Between a drone's thin laminate deck and each of its four legs, this part spreads the shock of a hard landing: 250 N upward at a foot 191 mm to the side, in a direction 60 degrees from the arm. Measured inward along the arm from the outer pair of deck screws, a second pair lies at 56 mm, and both pairs are M3, 19 mm each side of the arm's line. The leg's axis meets the part at 28.2 mm inward and 2.7 mm off the arm's line, away from the foot, held by four M3 screws on a 21 x 23 mm rectangle whose 21 mm side points toward the foot, with a sensor lead through the middle. The heads of these four screws lie on top of the part, in 7 mm holes in the deck. The deck's point is 54 mm wide, left and right legs are mirrored, and 400 are needed a year.

The foot's push has a lever of 191 × sin 60° - 2.7 = 163 mm about the arm, which gives 41 N m. Screws 38 mm apart turn that into 1.07 kN a side, or about 540 N a screw.

Up to 57 per cent of the moment, about 23 N m, crosses the plate beside the leg's axis. With the cable hole taken out, 59 mm of width and 3 mm of thickness have a section modulus of 88 mm³, so the stress is about 260 MPa, ignoring help from the leg's own block. The landing bends the plate along the arm as well, and 6061 yields near 270 MPa, so I use 7075, which has nearly twice the yield strength.

The plate is a flat 70 x 54 mm rectangle with 6 mm corners, as wide as the deck's point. Laser cutting makes the outline, eight 3.4 mm screw holes and an 11 mm cable hole in one go. With no countersinks or bends, it can be turned over for the opposite leg, so one part number serves both hands.

The model, in FreeCAD:

```python
"""Leg plate. Lies under a point of the deck, with X outward along the arm and the foot toward -Y; it is turned over for the legs of the other hand.
The origin is the middle of the underside, 27 mm inward from the outer pair of deck screws."""

import math
import FreeCAD as App
import Part
from FreeCAD import Vector

M3_CLEAR = 3.4
ARM_PITCH = 60
ARM_Z = 435  # arm axes above the feet
CLAMP_BOLT = 19  # each side of the tube
ROOT_AT = 231  # outer pair of deck screws, from the drone's centre
DECK_T = 2.5
DECK_GAP = 40  # between the plates
DECK_TIP = 239  # centre to point
DECK_TIP_W = 54
DECK_TIP_R = 6
DECK_LOW = ARM_Z - DECK_GAP / 2 - DECK_T
FOOT_X = 290
LEG_Y = 177
LEG_LEAN = 25  # sideways, from upright
LEG_PLATE_L = 70  # takes in both pairs of deck screws
LEG_PLATE_T = 3
LEG_PLATE_AT = DECK_TIP - LEG_PLATE_L / 2
LEG_PLATE_SCREW = 175  # inner pair, from the centre
LEG_Z = DECK_LOW - LEG_PLATE_T
LEG_X = FOOT_X - LEG_Z * math.tan(math.radians(LEG_LEAN))
LEG_SCREWS = (21, 23)  # four M3
LEG_PLATE_WAY_D = 11


def corners(width, length, x=0, y=0):
    return [(x + i * width / 2, y + j * length / 2) for i in (-1, 1) for j in (-1, 1)]


def turned(points, angle):
    rotation = App.Rotation(Vector(0, 0, 1), angle)
    return [tuple(rotation.multVec(Vector(x, y, 0)))[:2] for x, y in points]


def hole(diameter, x, y):
    return Part.makeCylinder(diameter / 2, LEG_PLATE_T, Vector(x, y, 0))


LEG_HOLES = corners(*LEG_SCREWS, LEG_X, LEG_Y)  # of the right rear leg

axis, *leg_holes = [(x - LEG_PLATE_AT, y) for x, y in turned([(LEG_X, LEG_Y), *LEG_HOLES], -ARM_PITCH)]
deck_holes = [(x - LEG_PLATE_AT, s * CLAMP_BOLT) for x in (LEG_PLATE_SCREW, ROOT_AT) for s in (-1, 1)]

plate = Part.makeBox(LEG_PLATE_L, DECK_TIP_W, LEG_PLATE_T, Vector(-LEG_PLATE_L / 2, -DECK_TIP_W / 2, 0))
plate = plate.makeFillet(DECK_TIP_R, [e for e in plate.Edges if abs(e.Length - LEG_PLATE_T) < 1e-6])
for x, y in leg_holes + deck_holes:
    plate = plate.cut(hole(M3_CLEAR, x, y))
plate = plate.cut(hole(LEG_PLATE_WAY_D, *axis))

result = plate
Part.show(result)
```
